- Holds one end of an open toothed belt on a carriage. The robot has two such ends; two pieces a year.
- Belt: GT2, 6 mm wide, 2 mm pitch, back 0.8 mm thick, teeth 0.75 mm deep. Its back lies on a flat tower and its teeth face outwards.
- Tower: 30 mm along the belt, ending 11 mm above the belt's centreline. Two M3 threads lie 7 mm above and below that line.
- The belt's other run passes 12 mm in front of the tower's face.
- Pull along the belt: up to 62 N, reversing.
- The belt must be easy to pull taut and hold again in the field, with blown sand about.

Friction alone would let a reversing belt creep, so the plate grips the teeth. Eleven cross grooves at 2 mm pitch share 62 N, or 5.6 N a tooth. That suits PLA, printed solid on its back so that the grooves come out on top without support.

The belt lies in a channel 6.6 mm wide. It is 0.7 mm deep for a 0.8 mm belt back, so the screws squeeze the belt by 0.1 mm before the plate meets the tower.

The plate is 24 mm along the belt and 22 mm high, level with the tower's top. Two M3 screws, 14 mm apart, straddle the belt. At 5 mm thick, plus 3 mm of screw head, it stays 4 mm clear of the other run. Loosening two screws frees the belt for a new setting.

The model, in build123d:

```python
"""Belt clamp. Presses the belt's back on a tower; the belt's teeth sit in the cross grooves."""

from build123d import *

CLEAR = {3: 3.4, 4: 4.5, 5: 5.5, 8: 8.2}  # clearance holes
GT2_PITCH = 2
GT2_DEPTH = 0.75
BELT_W, BELT_T = 6, 0.8  # the belt's width, and its back's thickness without the teeth
CLAMP_LEN, CLAMP_H, CLAMP_T, CLAMP_SCREWS, CLAMP_SQUEEZE = 24, 22, 5, 14, 0.1
UP = (Align.CENTER, Align.CENTER, Align.MIN)

bed = BELT_T - CLAMP_SQUEEZE
with BuildPart() as clamp:
    with BuildSketch():
        RectangleRounded(CLAMP_H, CLAMP_LEN, 2)
        with GridLocations(CLAMP_SCREWS, 0, 2, 1):
            Circle(CLEAR[3] / 2, mode=Mode.SUBTRACT)
    extrude(amount=CLAMP_T)
    Box(BELT_W + 0.6, CLAMP_LEN, bed, align=UP, mode=Mode.SUBTRACT)
    with GridLocations(0, GT2_PITCH, 1, CLAMP_LEN // GT2_PITCH - 1):
        Box(BELT_W + 0.6, GT2_PITCH / 2, bed + GT2_DEPTH, align=UP, mode=Mode.SUBTRACT)

result = clamp.part
```
